- Closes the rear end of a 32 mm air cylinder, at up to 1.5 MPa proof.
- Seat in the housing: 34 mm diameter, 7.5 mm deep from the end face. A 1.5 mm circlip sits 2 mm inside that face; its lugs reach in to 11.4 mm from the axis. Allow 0.2 mm so that it springs home.
- Sealed by an O-ring of 31.5 x 1.5 mm.
- At the end of each return stroke, a bumper of 28 mm outside and 21 mm inside lands on it, 2.5 mm thick. It must be able to give 1.7 mm before metal meets.
- Inside the bumper, the piston's hub (20.4 mm) stands 1.8 mm out from the piston, and a 10 mm threaded tip 0.7 mm further.
- Nothing may stand out past the housing's end face.
- 2,000 a year.

Between step and circlip there is room for 3.8 mm of cover, and pressure puts 908 mm² x 1.5 MPa = 1.36 kN on it at proof. I turn it from 6061-T6 bar.

The hub would touch after 0.7 mm of give, so a relief of 21 x 1 mm brings that to the 1.7 mm asked. The threaded tip goes deeper and gets a recess of 15 x 3 mm. That would leave 0.8 mm of floor, so a boss stands on the outside, 2.5 mm high and tapering from 20 to 18 mm. The floor becomes 3.3 mm. The boss clears the circlip's lugs and ends 1.2 mm inside the housing's face. The O-ring groove, 2 mm wide, lies in the middle of the rim and squeezes the cord by about 17%.

CAD program (build123d, mm):

```python
"""Head cover. The face under the retaining ring lies on z = 0, the boss below it."""

from build123d import *

EDGE = 0.3  # broken edges
SEAT_D = 34  # H8, in the housing
RING_LAND = 2
HEAD_SEAT_DEPTH = 7.5
RING_T = 1.5
COVER_D = SEAT_D - 0.06
COVER_FLOAT = 0.2  # between step and ring, so that the ring always springs home
COVER_FACE = RING_LAND + RING_T + COVER_FLOAT  # outer face, below the end of the body
HEAD_COVER_L = HEAD_SEAT_DEPTH - COVER_FACE
BOSS_D, BOSS_FOOT_D, BOSS_H = 18, 20, 2.5
HEAD_RECESS_D, HEAD_RECESS_DEPTH = 15, 3
HUB_ROOM_D, HUB_ROOM_DEPTH = 21, 1  # the bumper can give 1.7 before the piston's hub meets metal
GASKET_ID = 31.5
GASKET_GROOVE_W = 2
UP = (Align.CENTER, Align.CENTER, Align.MIN)
DOWN = (Align.CENTER, Align.CENTER, Align.MAX)


def turned_section(points):
    """A closed half section from (radius, z) corners, to revolve about Z."""
    with BuildSketch(Plane.XZ) as section:
        Polygon(*points, align=None)
    return section.sketch


def groove(root_d, outer_d, z, width):
    """The section of a ring groove that starts at z."""
    return turned_section([(root_d / 2, z), (outer_d / 2, z), (outer_d / 2, z + width), (root_d / 2, z + width)])


def rims(part, radius):
    """The circular edges of that radius."""
    return part.edges().filter_by(GeomType.CIRCLE).filter_by(lambda e: abs(e.radius - radius) < 1e-4)


with BuildPart() as cover:
    Cylinder(COVER_D / 2, HEAD_COVER_L, align=UP)
    chamfer(rims(cover, COVER_D / 2), EDGE)
    Cone(BOSS_D / 2, BOSS_FOOT_D / 2, BOSS_H, align=DOWN)
    revolve(groove(GASKET_ID, SEAT_D, (HEAD_COVER_L - GASKET_GROOVE_W) / 2, GASKET_GROOVE_W), Axis.Z, mode=Mode.SUBTRACT)
    with Locations((0, 0, HEAD_COVER_L)):
        Cylinder(HUB_ROOM_D / 2, HUB_ROOM_DEPTH, align=DOWN, mode=Mode.SUBTRACT)
        Cylinder(HEAD_RECESS_D / 2, HEAD_RECESS_DEPTH, align=DOWN, mode=Mode.SUBTRACT)
    chamfer(rims(cover, HUB_ROOM_D / 2).sort_by(Axis.Z)[-1], EDGE)

result = cover.part
```
